A hinged instrument hood, 533 mm wide, needs its underside and back closed against splashes by a piece that can be unscrewed from below; 25 are needed a year. Measured from the middle of the cabinet front behind it, the shell has side lips turned in 28 mm with M4 threads 251 mm out and 40, 200 and 360 mm forward, and a front bowed to 1,278.5 mm inside radius with its nose at 416.5 mm; the roof is about 165 mm above the lips. The piece carries a strut bracket on two M4 screws, 185 mm left and 241 and 301 mm forward, that pushes with up to 155 N, a service hatch for a 130 × 90 mm circuit board on four M4 screws spaced 164 × 124 mm about a point 40 mm right and 210 mm forward, an M4 earth stud, and a 25 mm cable grommet in the back, 170 mm left and 124.5 mm above the lips' underside.

One sheet can close the underside and the back: a flat floor with its rear edge bent up as the back wall. A separate wall would need its own seam and screws. I take 1.5 mm 304, laser cut and bent once.

The floor is 527 mm wide and lies under the shell's lips on six M4 screws. Its front edge follows the bow with 0.5 mm of play. The wall stands behind the shell's rear edges, in the 8 mm gap to the cabinet's front. Inside the shell it would have to rise between the lips, which leave 533 − 2 × 28 = 477 mm. A wall 470 mm wide and 156 mm high would leave some 30 mm open at each side and 10 mm at the top, and what gets into the gap could pass round it.

Behind the shell the wall has the full 533 mm of width and is 167 mm high. It laps the edges of the shell's sides by their whole 1.5 mm, and the roof's edge by 0.5 mm. Its back is 4.75 mm from the cabinet, clear of the hinge's screw heads, which stand out 3.4 mm, and its top is 1.1 mm under the hinge's leaf. Between wall and shell a joint of some 1.5 mm is left. The hinge covers it at the top; up each side a 2 mm strip of closed-cell sponge, stuck to the wall's front, fills it. Half a degree in the bend moves the wall's top by 1.4 mm, so I have it bent 0 to 1° past square: the wall then leans on the sponge and keeps off the hinge's screws. With the hood open, the floor comes out downward. The strut holds the hood up by this floor, so the hood must be propped and the strut taken off before the six screws are undone.

The strut bracket and the hatch screw into clinch nuts, because 1.5 mm of sheet holds too little thread. The hatch opening is 146 × 106 mm, so the board passes with 8 mm to spare all round. Its corners are rounded to 8 mm. The earth stud is clinched into the floor, and the grommet's 25 mm hole is cut in the wall while the sheet is flat.

The model, in OpenSCAD:

```openscad
// Hood floor, in its place under the closed hood.
//
// The origin is the middle of the cabinet's front, on the bench: forward is -y, and the underside of the shell's lips is at z = 465.5.

$fn = 96;
eps = 0.01;

BOTH = [-1, 1];
CLEAR_M4 = 4.5;
CLINCH_M4 = 5.4;  // hole
GROMMET_HOLE = 25;
WIDTH = 533;
HOOD_GROMMET = [-170, 590];
POST_TOP = 449;
TOP_RAIL_T = 12;
BUMPER_H = 3;
HOOD_Z = POST_TOP + TOP_RAIL_T + BUMPER_H;
HOOD_T = 1.5;
HOOD_FLOOR_T = 1.5;
HOOD_REAR = -8;
HOOD_NOSE = -418;
HOOD_BOW = 1280;
HOOD_SCREW_X = 251;
HOOD_SCREW_Y = [-40, -200, -360];
HOOD_WALL_H = 167;
HOOD_WALL_BACK = 3.25;  // the wall's back face lies 3.25 mm behind the shell's rear edge
SENSOR_BOARD_AT = [40, -210];
HATCH_OPENING = [146, 106];
HATCH_HOLES = [164, 124];
STRUT_X = -208;
STRUT_FRONT_Y = -285;
STRUT_PIN = [8, 10];
BRACKET_HOLES = [18, [-44, 16]];

function corners(size) = [for (i = BOTH, j = BOTH) [i * size.x / 2, j * size.y / 2]];

FLOOR_SCREWS = [for (side = BOTH, y = HOOD_SCREW_Y) [side * HOOD_SCREW_X, y]];
HATCH_SCREWS = [for (p = corners(HATCH_HOLES)) SENSOR_BOARD_AT + p];
HOOD_STUD = [HOOD_GROMMET[0] + 30, -120];
BRACKET_X = STRUT_X + STRUT_PIN[1] / 2;
BRACKET_SCREWS = [for (y = BRACKET_HOLES[1]) [BRACKET_X + BRACKET_HOLES[0], STRUT_FRONT_Y - y]];
FLOOR_NUTS = concat(BRACKET_SCREWS, HATCH_SCREWS);

BOW_CENTRE = HOOD_NOSE + HOOD_BOW;
BOW_INSIDE = HOOD_BOW - HOOD_T;

function bow_y(x, radius = BOW_INSIDE) = BOW_CENTRE - sqrt(radius * radius - x * x);

function arc(centre, r, from, to, steps = 24) =
    [for (i = [0:steps]) let (a = from + (to - from) * i / steps) centre + r * [sin(a), -cos(a)]];

module slab(size, corner, h) {
    linear_extrude(h)
        offset(r = corner)
            square([size.x - 2 * corner, size.y - 2 * corner], center = true);
}

// Holes through the floor.
module drill(places, d) {
    for (p = places)
        translate([p.x, p.y, HOOD_Z - eps])
            cylinder(d = d, h = HOOD_FLOOR_T + 2 * eps);
}

// Bends the sheet up from its edge at y, on an inside radius of one thickness; its ends run 1 mm into the sheet on both sides.
module bend(y, z, width, t) {
    centre = [y, z + 2 * t];
    rotate([90, 0, 90])
        linear_extrude(width, center = true)
            polygon(concat(
                [[y - 1, z]],
                arc(centre, 2 * t, 0, 90),
                [[y + 2 * t, z + 2 * t + 1], [y + t, z + 2 * t + 1]],
                arc(centre, t, 90, 0),
                [[y - 1, z + t]]
            ));
}

// A square flange, height over the outside; overhang lengthens both its ends to close the corners of a pan.
module flange(y, z, width, t, height, overhang = 0) {
    bend(y, z, width, t);
    translate([-width / 2 - overhang, y + t, z + 2 * t])
        cube([width + 2 * overhang, t, height - 2 * t]);
}

module bowed_outline(half, rear, gap, steps = 64) {
    polygon(concat(
        [for (i = [-steps:steps]) let (x = half * i / steps) [x, bow_y(x) + gap]],
        [[half, rear], [-half, rear]]
    ));
}

module hood_floor() {
    t = HOOD_FLOOR_T;
    half = WIDTH / 2 - 2 * HOOD_T;
    rear = HOOD_REAR + HOOD_WALL_BACK - 2 * HOOD_FLOOR_T;

    difference() {
        union() {
            translate([0, 0, HOOD_Z])
                linear_extrude(t)
                    bowed_outline(half, rear, 0.5);
            flange(rear, HOOD_Z, 2 * half, t, HOOD_WALL_H, 2 * HOOD_T);  // as wide as the shell, whose rear edges it laps
        }
        drill(FLOOR_SCREWS, CLEAR_M4);
        drill(FLOOR_NUTS, CLINCH_M4);
        translate([SENSOR_BOARD_AT.x, SENSOR_BOARD_AT.y, HOOD_Z - eps])
            slab(HATCH_OPENING, 8, t + 2 * eps);
        drill([HOOD_STUD], 4);
        translate([HOOD_GROMMET[0], rear + 2 * t + eps, HOOD_GROMMET[1]])
            rotate([90, 0, 0])
                cylinder(d = GROMMET_HOLE, h = t + 2 * eps);
    }
}

hood_floor();
```
